- Encloses a suction fan, carries its motor, and leads the exhaust up past the motor to cool it.
- Datum: the duct cover's top face, on the fan's axis.
- Impeller: 62 mm across, 23.6 mm inlet, 20,000 rpm, highest point 10.5 mm up.
- Motor: 120 g, 35.8 mm across, shaft down, face 15 mm up, 13 mm pilot, two M3 holes 25 mm apart.
- Duct cover: locating ring 73.1 mm outside, 1.5 mm high. Screw holes for 2.9 mm screws at 43.5 mm radius, at 25, 155, 205 and 335°.
- Water tanks stand 40.5 mm from the axis on the two y sides. Beyond 26 mm on those sides, the casing's roof is 34 mm up.
- Quantity: 100,000 a year.

Motor seat, air collar and fan casing must share one axis, so they are one injection moulding in ABS. The dome is 77.4 mm across: it leaves 5.7 mm round the impeller for the air to rise, and still clears the tanks.

The motor stands on a 2 mm seat, 2.5 mm above the impeller's highest point. A cup 7.3 mm deep surrounds the can with 0.15 mm of clearance. Six vanes, 1.8 mm thick, tie this cup to a collar of 50 mm bore. The ring between them opens about 670 mm², against 437 mm² at the inlet, so the exhaust isn't throttled as it cools the can.

Vanes, cup and collar all run along the axis, so the mould opens straight, without slides. The wall drops over the cover's locating ring, and four ears take the screws.

CAD program (build123d, mm):

```python
"""Fan housing. The duct cover's top face, the brief's datum, is at z = COVER_TOP = 30.7; the fan's axis is z."""

import math
from build123d import *

WALL = 2
DRAFT = 1
CLEAR_R = 1.6
DUCT_Z = 28.1
GASKET_SQUEEZED = 0.6
COVER_Z = DUCT_Z + GASKET_SQUEEZED
COVER_TOP = COVER_Z + WALL
FAN_SEAT_Z = 45.7
FAN_MOTOR = (35.8, 31, 13, 3.17, 14.5)
FAN_SCREW_R = 12.5
HOUSING_R, HOUSING_TOP, COLLAR_R, COLLAR_TOP, VANE_TOP = 38.7, 52, 25, 61, 53
FAN_EAR_R, FAN_EAR_ANGLES = 43.5, (25, 155, 205, 335)


def slope(degrees):
    return math.tan(math.radians(degrees))


def polar(r, degrees):
    return r * math.cos(math.radians(degrees)), r * math.sin(math.radians(degrees))


def outline(corners, grow=0.0, z=0.0):
    """A face at height z from corners (x, y, radius) that run anticlockwise, with every side moved out by grow."""
    points, turns = [Vector(c[0], c[1], z) for c in corners], []
    for k, corner in enumerate(corners):
        a, b = (points[k] - points[k - 1]).normalized(), (points[(k + 1) % len(points)] - points[k]).normalized()
        left, half = math.copysign(1, a.cross(b).Z), math.radians(a.get_angle(b)) / 2
        out = (a - b).normalized() * left
        tip, r = points[k] + out * (grow / math.cos(half)), corner[2] and max(corner[2] + left * grow, 0.3)
        turns.append((tip - a * (r * math.tan(half)), tip - out * (left * r * (1 / math.cos(half) - 1)), tip + b * (r * math.tan(half))))
    edges = []
    for turn, after in zip(turns, turns[1:] + turns[:1]):
        if (turn[0] - turn[2]).length > 1e-6:
            edges.append(Edge.make_three_point_arc(*turn))
        edges.append(Edge.make_line(turn[2], after[0]))
    return Face(Wire(edges))


def oblong(x0, x1, y0, y1, r=0.0):
    return [(x0, y0, r), (x1, y0, r), (x1, y1, r), (x0, y1, r)]


def drafted(corners, z0, z1, grow=0.0, draft=DRAFT):
    """The outline from its root at z0 to z1, narrowing by the draft; a negative draft widens it."""
    return Solid.make_loft([outline(corners, grow, z0).outer_wire(), outline(corners, grow - abs(z1 - z0) * slope(draft), z1).outer_wire()], ruled=True)


def profile(*corners):
    """A half section to revolve about z, from corners (r, z) or (r, z, radius) that run anticlockwise."""
    return Plane.XZ * outline([(*c, 0)[:3] for c in corners])


inner, cup = HOUSING_R - WALL, FAN_MOTOR[0] / 2 + 0.15
with BuildPart() as housing:
    # dome and collar; the air leaves between collar and motor
    revolve(profile((inner, COVER_TOP), (HOUSING_R, COVER_TOP), (HOUSING_R - 0.6, HOUSING_TOP - 1.5, 7), (COLLAR_R + 1.9, HOUSING_TOP, 1), (COLLAR_R + 1.7, COLLAR_TOP),
                    (COLLAR_R + 0.2, COLLAR_TOP), (COLLAR_R, VANE_TOP), (COLLAR_R + 0.1, HOUSING_TOP - WALL + 0.2), (inner - 0.6, HOUSING_TOP - 1.3 - WALL, 5)), Axis.Z)
    # the motor's seat, on six vanes
    revolve(profile((FAN_MOTOR[2] / 2 + 0.05, FAN_SEAT_Z - WALL), (cup + 1.6, FAN_SEAT_Z - WALL), (cup + 1.8, VANE_TOP), (cup + 0.15, VANE_TOP), (cup, FAN_SEAT_Z), (FAN_MOTOR[2] / 2 + 0.05, FAN_SEAT_Z)), Axis.Z)
    with PolarLocations(0, 6, 30):
        add(drafted(oblong(cup + 0.6, COLLAR_R + 1.2, -0.9, 0.9), VANE_TOP, FAN_SEAT_Z))
    with PolarLocations(0, 2):
        add(drafted(oblong(COLLAR_R - 2, COLLAR_R + 4, -5, 5), COLLAR_TOP - 4, COLLAR_TOP, draft=-10), mode=Mode.SUBTRACT)
    with BuildSketch(Plane.XY.offset(COVER_TOP)):
        for angle in FAN_EAR_ANGLES:
            with Locations(Rot(0, 0, angle) * Pos(FAN_EAR_R - 4, 0)):
                SlotCenterToCenter(8, 7.4)
        Circle(inner + 1, mode=Mode.SUBTRACT)
    extrude(amount=WALL)
    with Locations(*((*polar(FAN_EAR_R, a), COVER_TOP + WALL) for a in FAN_EAR_ANGLES), (FAN_SCREW_R, 0, FAN_SEAT_Z), (-FAN_SCREW_R, 0, FAN_SEAT_Z)):
        Hole(CLEAR_R, WALL)

result = housing.part
```
